Plinth of a moving desk ornament. It hides the drive and carries a 150 g wooden animal. Heated rooms, 35 to 65 % humidity; 400 a year.

Datum: centre of the plan, z up from the shelf, y toward the far side.
- Underside z = 2, top z = 72; plan within 145 × 95 mm; light, in visible wood
- Drive hangs from a flat at z = 61. Keep x −47 to 5, y ±36 and x 5 to 17, y ±25 clear below it; it goes in from below at a 7.5° lean, and passes the room's mouth as far out as x = −53. Screws at (−42.5, ±11), (0, ±11), (10.5, 19)
- Passages through the top: 13 × 2.8 at (−12, 0) and 7 × 2.8 at (10.5, 0) for leaning bars; 25 × 3.4 at (−27, ±33) for leaning wires
- Button Ø9.5 at (37, 0), with a Ø12 flange inside that reaches up to z = 65.2, over a switch 8.5 square and 8.5 high
- Circuit board against z = 50, x 22 to 52, y −13 to 36.3, its far corners R9
- USB-C plug, body 12.35 × 6.5, enters the far side at x = 37, z = 46.8; a charging lamp shows beside it at x = 28, through a Ø2 hole
- Removable floor plate, 4 thick

The base has to be a shell with a flat ceiling, open below. I rout it from one beech block: the outside from above, the rooms from below, the port from the side. No glued joint can open as the room dries.

The drive's room is 73 mm wide in an 84 mm block, which leaves 5.5 mm side walls. The ends stay 12 mm thick and take the floor plate's screws. The top is 11 mm where the drive hangs and thins to 6 mm at the passages, because a leaning bar or wire needs a shorter slot through thinner wood. The board gets its own shelf at z = 50, with a pocket above it for the switch.

The plug's recess is 13.5 × 7.5 mm, at least 0.5 mm clear on each side, and stops 1 mm short of the room. Outside, the corners are R28 and the top edge R8. At three of these corners, the two at the −x end and the far one at the other, the wall thins to 3.6 mm.

The model, in FreeCAD:

```python
"""Base."""

import FreeCAD as App
import Part
from FreeCAD import Vector

LEFT, RIGHT = -1, 1  # the turtle's sides, as the sign of y; the head points to -x
SIDES = (LEFT, RIGHT)
M2_HOLE = 2.2
M2_HEAD = 4.5
BASE_L, BASE_W, BASE_CORNER, BASE_EDGE = 130, 84, 28, 8
FOOT_H = 2
TOP = FOOT_H + 70
CEILING, SKIN = TOP - 11, TOP - 6  # the seat of the frame, and the thinner top at the slots and the switch
ROOM_L, ROOM_W, ROOM_CORNER, BAY_W = 106, 73, 8.5, 56  # BAY_W: the narrower end for the electrics
COVER_T = 4
COVER_RIM = 2.5
COVER_PITCH = (118, 26)
COVER_PILOT = (1.4, 14)
WIRE_SLOT, WIRE_SLOT_X, WIRE_SLOT_Y = (26, 3.6), -27, 33
BAR_SLOTS, BAR_SLOT_W = [(-12, 14), (10.5, 7.5)], 3  # middle and length of each
SLOT_RELIEF_W = 13.5
SLOT_RELIEFS = [(-32, -3, 0), (3.5, 17.5, 0), *((-45, -9, side * (ROOM_W - SLOT_RELIEF_W) / 2) for side in SIDES)]  # under the slots: from x, to x, at y
FRAME_SCREWS = [(-42.5, 11), (0, 11)]
ANCHOR_SCREWS = [*((x, -y) for x, y in FRAME_SCREWS), (10.5, 19)]  # from below; they hold the frame, however the wood shrinks
ANCHOR_PILOT = (1.6, 8.5)
BUTTON_X = 37
BUTTON_D = 9.5
BUTTON_PLAY = 0.5
SHELF_X, SHELF_Z = 20, TOP - 22
RELIEF_W, RELIEF_CORNER, RELIEFS = 18, 6.5, [(-8, 16), (23, ROOM_W / 2)]  # room behind the board: for switch and sockets, for the port's stakes
STAKE_ROOM = 3
BOARD_T = 1.6
BOARD_SCREWS = [(x, y) for x in (-11.5, 11.5) for y in (-9, 21)]  # from the button's axis
BOARD_PILOT = (1.6, 14)
PORT, PORT_RECESS, PORT_WEB = (9.6, 4), (13.5, 7.5, 1.2), 1  # USB Type-C: receptacle 8.94 x 3.26, plug body 12.35 x 6.5, even with square corners
PORT_Z = SHELF_Z - BOARD_T - 1.6
LAMP_X, LAMP_HOLE = -9, 2  # charging lamp, from the port


def rounded_box(length, width, corner, height):
    """A box with rounded upright edges, centred on the z axis and standing on z = 0."""
    box = Part.makeBox(length, width, height, Vector(-length / 2, -width / 2, 0))
    return box.makeFillet(corner, [e for e in box.Edges if e.BoundBox.ZLength > height / 2])


def slot(length, width, height):
    """A bar with round ends, centred on the z axis and standing on z = 0."""
    r = width / 2
    x = length / 2 - r
    outline = Part.Wire([
        Part.LineSegment(Vector(-x, -r, 0), Vector(x, -r, 0)).toShape(),
        Part.Arc(Vector(x, -r, 0), Vector(x + r, 0, 0), Vector(x, r, 0)).toShape(),
        Part.LineSegment(Vector(x, r, 0), Vector(-x, r, 0)).toShape(),
        Part.Arc(Vector(-x, r, 0), Vector(-x - r, 0, 0), Vector(-x, -r, 0)).toShape(),
    ])
    return Part.Face(outline).extrude(Vector(0, 0, height))


def countersink(hole, head, length):
    """The room for a countersunk screw whose head's face is at z = 0."""
    points = [(0, 2), (head / 2, 2), (head / 2, 0), (hole / 2, (hole - head) / 2), (hole / 2, -length), (0, -length), (0, 2)]
    profile = Part.Face(Part.makePolygon([Vector(x, 0, z) for x, z in points]))
    return profile.revolve(Vector(0, 0, 0), Vector(0, 0, 1), 360)


def base_rooms():
    """The rooms under the top, each with its plan and the height of its roof."""
    switch, stakes = ((BUTTON_X, (y0 + y1) / 2, RELIEF_W, y1 - y0, RELIEF_CORNER) for y0, y1 in RELIEFS)
    return [
        ((0, 0, BASE_L - 2 * COVER_RIM, BASE_W - 2 * COVER_RIM, BASE_CORNER - COVER_RIM), FOOT_H + COVER_T),  # rebate for the cover
        ((SHELF_X / 2 - ROOM_L / 4, 0, ROOM_L / 2 + SHELF_X, ROOM_W, ROOM_CORNER), CEILING),  # room of the drive
        ((0, (ROOM_W - BAY_W) / 2, ROOM_L, BAY_W, ROOM_CORNER), SHELF_Z),  # bay of the electrics
        (switch, SKIN),  # relief for the switch
        (stakes, SHELF_Z + STAKE_ROOM),  # relief for the port
        *((((x0 + x1) / 2, y, x1 - x0, SLOT_RELIEF_W, RELIEF_CORNER), SKIN) for x0, x1, y in SLOT_RELIEFS),  # reliefs under the slots
    ]


base = rounded_box(BASE_L, BASE_W, BASE_CORNER, TOP - FOOT_H).translated(Vector(0, 0, FOOT_H))
base = base.makeFillet(BASE_EDGE, [e for e in base.Edges if e.CenterOfMass.z > TOP - 0.1])

for (x, y, length, width, corner), roof in base_rooms():
    base = base.cut(rounded_box(length, width, corner, roof).translated(Vector(x, y, 0))).removeSplitter()

for side in SIDES:
    base = base.cut(slot(*WIRE_SLOT, TOP - SKIN).translated(Vector(WIRE_SLOT_X, side * WIRE_SLOT_Y, SKIN)))
for x, length in BAR_SLOTS:
    base = base.cut(slot(length, BAR_SLOT_W, TOP - SKIN).translated(Vector(x, 0, SKIN)))
base = base.cut(Part.makeCylinder((BUTTON_D + BUTTON_PLAY) / 2, TOP - SKIN, Vector(BUTTON_X, 0, SKIN)))

for x, y in FRAME_SCREWS:
    base = base.cut(countersink(M2_HOLE, M2_HEAD, TOP - CEILING).translated(Vector(x, y, TOP)))
for x, y in ANCHOR_SCREWS:
    base = base.cut(Part.makeCylinder(ANCHOR_PILOT[0] / 2, ANCHOR_PILOT[1], Vector(x, y, CEILING)))
for x in (-COVER_PITCH[0] / 2, COVER_PITCH[0] / 2):
    for y in (-COVER_PITCH[1] / 2, COVER_PITCH[1] / 2):
        base = base.cut(Part.makeCylinder(COVER_PILOT[0] / 2, COVER_PILOT[1], Vector(x, y, FOOT_H + COVER_T)))
for x, y in BOARD_SCREWS:
    base = base.cut(Part.makeCylinder(BOARD_PILOT[0] / 2, BOARD_PILOT[1], Vector(BUTTON_X + x, y, SHELF_Z)))

# USB Type-C port in the far wall
for shape, floor in ((slot(*PORT, 10), ROOM_W / 2 - 1), (rounded_box(*PORT_RECESS, 10), ROOM_W / 2 + PORT_WEB)):
    place = App.Placement(Vector(BUTTON_X, floor, PORT_Z), App.Rotation(Vector(1, 0, 0), -90))
    base = base.cut(shape.transformed(place.toMatrix()))
base = base.cut(Part.makeCylinder(LAMP_HOLE / 2, 10, Vector(BUTTON_X + LAMP_X, BASE_W / 2, PORT_Z), Vector(0, -1, 0)))

result = base.removeSplitter()
Part.show(result)
```
